- This beam closes the front of a travelling carriage and takes the blow when the carriage runs into its end buffers.
- Measured from the beam's centre: a wheel plate is welded on each end, with its inner face at 1,780 mm.
- Two long members, 60 mm wide and 150 mm high, meet its rear face at ±1,035 mm, level with it.
- Striker plates are welded on the front face from 1,702 mm outward.
- Buffer blow: 10 kN rearward on each side, at ±1,892 mm and 165 mm above the beam's middle.
- Hanging load: 1.7 kN down at each long member.
- Up to 120 mm is free from front to back.
- Heated hall, 20 a year.

The buffer blow governs, not the glass. The long members hold the beam at 1,035 mm and the blow lands at 1,892 mm, so it bends the beam rearward with 10 kN x 0.857 m = 8.6 kN m.

A box tube 150 mm high, 100 mm deep and 5 mm thick has a modulus of about 78,000 mm³ in that direction, which gives 110 MPa. The same blow twists the beam with 1.7 kN m, adding only 12 MPa of shear because the section is closed; an open channel would be far softer in twist. The hanging load bends it by less than 2 mm.

S235 therefore has ample reserve. Nothing is screwed to this beam, so it needs no wall for threads and no holes. It is sawn square to 3,560 mm, welded in and painted.

CAD program (OpenSCAD, mm):

```openscad
// Front beam.

$fn = 96;

FRAME_H = 150;
CROSS_W = 100;
FRONT_IN = 1780;
WALL = 5;

module rounded_rectangle(w, h, r) {
    offset(r = r)
        square([w - 2 * r, h - 2 * r], center = true);
}

module box_tube(w, h, wall) {
    r = 1.5 * wall;
    difference() {
        rounded_rectangle(w, h, r);
        rounded_rectangle(w - 2 * wall, h - 2 * wall, r - wall);
    }
}

module front_beam() {
    rotate([90, 0, 0])
        linear_extrude(height = 2 * FRONT_IN, center = true)
            box_tube(CROSS_W, FRAME_H, WALL);
}

front_beam();
```
